A round floor robot needs a piece of its side wall that carries the main switch and the charging socket. Datum: the robot's upright axis and the floor; x runs out through the panel's middle, y sideways, z up.

- Fill an opening in the 2 mm outer shell: 73 mm wide at its top, z 68, with 5 mm corners, open at the bottom, z 21. Its sides spread 0.6 degrees downward. The shell's radius is 160 at z 47 and shrinks 0.6 degrees upward.
- The shell is lowered over the panel and must lift off without touching any lead.
- Take a 21 x 15 rocker switch (cut-out 19.2 x 13) and a socket with an M8 thread, for panels 2 mm thick. Neither may stand out of the shell.
- Hand forces go to two chassis posts at x 145.5, y ±15, top z 30.5, for 2.2 mm screws driven from above, and to two ribs inside the shell. These stand 1.5 mm behind its wall at y ±22, reach down to z 64 and back the panel's top.
- Clear the chassis's rim, radius 157.9 up to z 26, and its screw post, 10 mm across, at x 144.8, y -26.3, up to z 58.
- Dry rooms, 50,000 a year.

Switch and socket have leads, so the panel must belong to the chassis and not to the shell that lifts off. Two feet reach inward to the posts. They are 2 mm thick under their screws, and forked, so the panel can shift outward a little before it is tightened. The screws go in before the switch and the socket, which then stand over them.

The face continues the shell's curve with a gap of 0.2 mm at the sides and the top. A flange 1.3 mm thick reaches about 3 mm behind the shell at the sides and 2 mm at the top, so no light shows through the seam. Its top sits between the shell's wall and ribs with 0.2 mm to spare. The ribs stop the panel from tilting when a plug is pushed in, 15.5 mm above the feet, which would bend if they stood alone.

A well sinks the switch and socket. Its floor lies at x 152, 8 mm behind the face in the middle, and is 2 mm thick to suit both fixings. The rocker sits at y 9 and the 8.2 mm socket hole at y -11, which leaves 4.5 mm between their rims. The well's back clears the chassis's screw post by only 0.1 mm.

The rocker's cut-out is 19.2 mm long, just what the switch asks for. At 19.4 mm, 0.2 mm more, its barbs would lose some of their grip.

It is moulded in ABS like a shell part, and pulled square to its middle. The well's walls lean 2 degrees so that they release.

The part in FreeCAD (millimetres):

```python
"""Switch panel. The right side's panel, with a well for the main switch and the charging socket. It stands on the chassis, so that their leads stay there"""

import math
import FreeCAD as App
import Part
from FreeCAD import Vector

DRAFT = 0.6
WALL = 2
SMALL_CLEAR = 2.4
BODY_R, WAIST = 160, 47  # radius of the side, and the height at which it holds
HEIGHT, HEM = 76, 21
PLATE_T = 3
DECK = HEIGHT - PLATE_T
CEILING = DECK - WALL
PANEL_HALF = 36.5
PANEL_TOP = 68
PANEL_CORNER = 5
SWITCH_SEAT, SWITCH_Z, SWITCH_Y, JACK_Y = 152, 47, 9, -11  # in the right panel
PANEL_FEET, PANEL_FOOT_Z = [(145.5, -15), (145.5, 15)], 31.5  # they hold the right panel on the chassis
RIM_TOP = 26
SLOPE = math.tan(math.radians(DRAFT))


def skin(z):
    """The body's radius at a height."""
    return BODY_R + (WAIST - z) * SLOPE


def outline(x, *corners):
    """A polygon in y and z, drawn at x; a third number rounds that corner."""
    points = [Vector(x, corner[0], corner[1]) for corner in corners]
    count = len(points)
    bends = []
    for i, corner in enumerate(corners):
        here = points[i]
        r = corner[2] if len(corner) > 2 else 0
        if not r:
            bends.append((here, here, here))
            continue
        before = (points[i - 1] - here).normalize()
        after = (points[(i + 1) % count] - here).normalize()
        half = before.getAngle(after) / 2
        reach = r / math.tan(half)
        middle = here + (before + after).normalize() * (r / math.sin(half) - r)
        bends.append((here + before * reach, middle, here + after * reach))
    edges = []
    for i, (start, middle, end) in enumerate(bends):
        if (end - start).Length > 1e-6:
            edges.append(Part.Arc(start, middle, end).toShape())
        edges.append(Part.LineSegment(end, bends[(i + 1) % count][0]).toShape())
    return Part.Wire(edges)


def rect(x, y0, y1, z0, z1, r=0):
    return outline(x, (y0, z0, r), (y1, z0, r), (y1, z1, r), (y0, z1, r))


def patch(x, centre, length, width, r=0):
    y, z = centre
    return rect(x, y - length / 2, y + length / 2, z - width / 2, z + width / 2, r)


def prism(wire, length):
    """The outline extruded along x."""
    return Part.Face(wire).extrude(Vector(length, 0, 0))


def tapered(centre, length, width, r, start, end, draft=DRAFT):
    """A block along x from start to end, narrowing by the draft on its way."""
    inset = abs(end - start) * math.tan(math.radians(draft))
    foot = patch(start, centre, length, width, r)
    tip = patch(end, centre, length - 2 * inset, width - 2 * inset, r - inset if r else 0)
    return Part.makeLoft([foot, tip], True, True)


def panel_opening(x, inset=0):
    half, top = PANEL_HALF - inset, PANEL_TOP - inset
    splay = (top - HEM + 1) * SLOPE
    return outline(x, (-half - splay, HEM - 1), (half + splay, HEM - 1), (half, top, PANEL_CORNER - inset), (-half, top, PANEL_CORNER - inset))


def skirt_band(outside, inside):
    """A piece of the skirt, 30 degrees to each side of +x."""
    corners = [
        Vector(skin(HEM) - inside, 0, HEM),
        Vector(skin(HEM) - outside, 0, HEM),
        Vector(skin(CEILING) - outside, 0, CEILING),
        Vector(skin(CEILING) - inside, 0, CEILING),
    ]
    profile = Part.Face(Part.makePolygon(corners + corners[:1]))
    profile.rotate(Vector(0, 0, 0), Vector(0, 0, 1), -30)
    return profile.revolve(Vector(0, 0, 0), Vector(0, 0, 1), 60)


def side_panel():
    """A piece of the skirt, centred on +x, with a flange behind the shell's wall."""
    panel = skirt_band(0, WALL).common(prism(panel_opening(140, 0.2), 30))
    flange = prism(rect(140, -PANEL_HALF - 3, PANEL_HALF + 3, RIM_TOP + 1, PANEL_TOP + 2, 5), 30)
    flange = flange.cut(prism(rect(140, -PANEL_HALF + 2, PANEL_HALF - 2, HEM, PANEL_TOP - 2, 3), 30))
    return panel.fuse(skirt_band(WALL, WALL + 1.3).common(flange))


panel = side_panel()
well = tapered((0, SWITCH_Z), 52, 25, 5, BODY_R, SWITCH_SEAT - WALL, 2)
panel = panel.fuse(well.cut(skirt_band(-5, 1)))
panel = panel.cut(tapered((0, SWITCH_Z), 48, 21, 3, BODY_R + 1, SWITCH_SEAT, 2))
panel = panel.cut(prism(patch(140, (SWITCH_Y, SWITCH_Z), 19.2, 13), SWITCH_SEAT + 1 - 140))  # cut-out of a 21 x 15 rocker switch; a longer one loosens its barbs
panel = panel.cut(Part.makeCylinder(8.2 / 2, SWITCH_SEAT + 1 - 140, Vector(140, JACK_Y, SWITCH_Z), Vector(1, 0, 0)))  # for the M8 x 1 thread of a 5.5 x 2.1 socket
for x, y in PANEL_FEET:  # forked feet, WALL thick under their screws
    root = BODY_R - WALL
    foot = tapered((y, PANEL_FOOT_Z), 7, WALL + 2 * (root - x) * SLOPE, 0, root, x - 3)
    slot = Part.makeBox(4 + SMALL_CLEAR / 2, SMALL_CLEAR, 2 * WALL, Vector(x - 4, y - SMALL_CLEAR / 2, PANEL_FOOT_Z - WALL))
    panel = panel.fuse(foot.cut(slot))

result = panel.removeSplitter()
Part.show(result)
```
